In a toy crocodile built from kit pieces, this small joining piece turns a connection through a right angle: it plugs into a 7.6 mm hole, of which the first 4.65 mm are free, and offers a standard hole to another piece, the two axes crossing at 90 degrees and the seating face lying 5 mm from the offered hole's axis. That hole takes 7.69 mm pegs and pins from either side; some have an 8 mm collar that sinks in 0.5 mm and a groove 5 mm deep that snaps over a 7.48 mm waist, so its end faces lie 10 mm apart, while rods in the next rows leave 10.1 mm across. A stalled motor loads it with 7 N sideways, children part it by hand at 15 to 75 N, and 200,000 are needed a year.

The piece is one cell of the grid with a peg on one side. At 200,000 a year it is injection moulded, in ABS, which is stiff enough to hold a push fit.

- **Block:** 10 mm along the peg and 9.9 mm across, which leaves running room beside the next rows. The mould parts across the hole at half height, so the sides lean 0.55 degrees both ways.
- **Hole:** 7.6 mm, with the 7.48 mm waist in the middle. Mouths 8.4 mm wide and 0.6 mm deep swallow the pins' collars, so the pieces meet face to face.
- **Peg:** 7.69 mm across and 4.6 mm long, just within the free depth. A side core hollows it to about 5.3 mm. It touches on three lands only, so the tube can spring and a child can pull it out.
- **Wall:** 1.2 mm remains between the hole and the peg's hollow.

CAD program (CadQuery, mm):

```python
"""Angle converter."""

from math import radians, tan
import cadquery as cq

PITCH = 10
HALF = PITCH / 2
ROD_W = 9.9  # leaves running room between neighbours
DRAFT = 0.55
SLOPE = tan(radians(DRAFT))
HOLE_D, MOUTH_D, MOUTH_H = 7.6, 8.4, 0.6
SEAT_L = 2.2  # the part of a peg, or of a hole in each half of the mould, that grips and has no draft
EASE = tan(radians(1))  # draft beside the seats
GRIP = 0.09
RELIEF_D, RELIEF_SHIFT = 8, 0.25  # the arcs between the lands, and how far off the axis their centres lie
RING = 0.12
WAIST_L, RAMP = 0.3, 0.2
PEG_D, PEG_L, PEG_BORE = HOLE_D + GRIP, 4.6, 5.3
LEAD_IN = 0.4


def below(points):
    """(radius, z) points mirrored to the other side of z = 0."""
    return [(r, -z) for r, z in points[::-1]]


def turned(profile):
    """A body of revolution about z from (radius, z) points."""
    return cq.Workplane("XZ").polyline(profile).close().revolve(360, (0, 0, 0), (0, 1, 0))


def plain_tip(r, tip):
    return [(r, tip - LEAD_IN), (r - LEAD_IN / 2, tip)]


def pin_hole():
    """The kit's hole, centred on the origin: a mouth at each end, a seat between and a waist for the pins' grooves."""
    step, r, m = HALF - MOUTH_H, HOLE_D / 2, MOUTH_D / 2
    half = [
        (r - RING / 2, WAIST_L / 2),
        (r, WAIST_L / 2 + RAMP),
        (r, SEAT_L),
        (r + EASE * (step - SEAT_L), step),
        (m, step),
        (m + 0.03, HALF + 0.1),
        (0, HALF + 0.1),
    ]
    return turned(below(half) + half)


def peg(length=PEG_L, root=0.3):
    """The kit's hollow peg, standing on z = 0. It holds by friction alone: a side core can't form a bead on it."""
    r, b, seat = PEG_D / 2, PEG_BORE / 2, length - LEAD_IN - SEAT_L
    body = turned([(b, -root), (r + EASE * (seat + root), -root), (r, seat), *plain_tip(r, length), (b + 0.1, length)])

    relief_r = RELIEF_D / 2
    root_r = relief_r + 1.1 * SLOPE * (length - LEAD_IN + root)
    lobe = turned([(0, -root), (root_r, -root), *plain_tip(relief_r, length), (0, length)]).translate((RELIEF_SHIFT, 0, 0))
    for angle in (0, 120, 240):
        body = body.intersect(lobe.rotate((0, 0, 0), (0, 0, 1), angle))
    return body.rotate((0, 0, 0), (0, 0, 1), 90)  # on a rod's end, one land lies on the parting line


def make_angle_converter():
    """A cube with a hole, and a peg square to it."""
    return (
        cq.Workplane("XY")
        .rect(PITCH, ROD_W)
        .extrude(HALF, taper=DRAFT)
        .mirror("XY", union=True)
        .cut(pin_hole())
        .union(peg().rotate((0, 0, 0), (0, 1, 0), -90).translate((-HALF, 0, 0)))
    )


result = make_angle_converter()
```
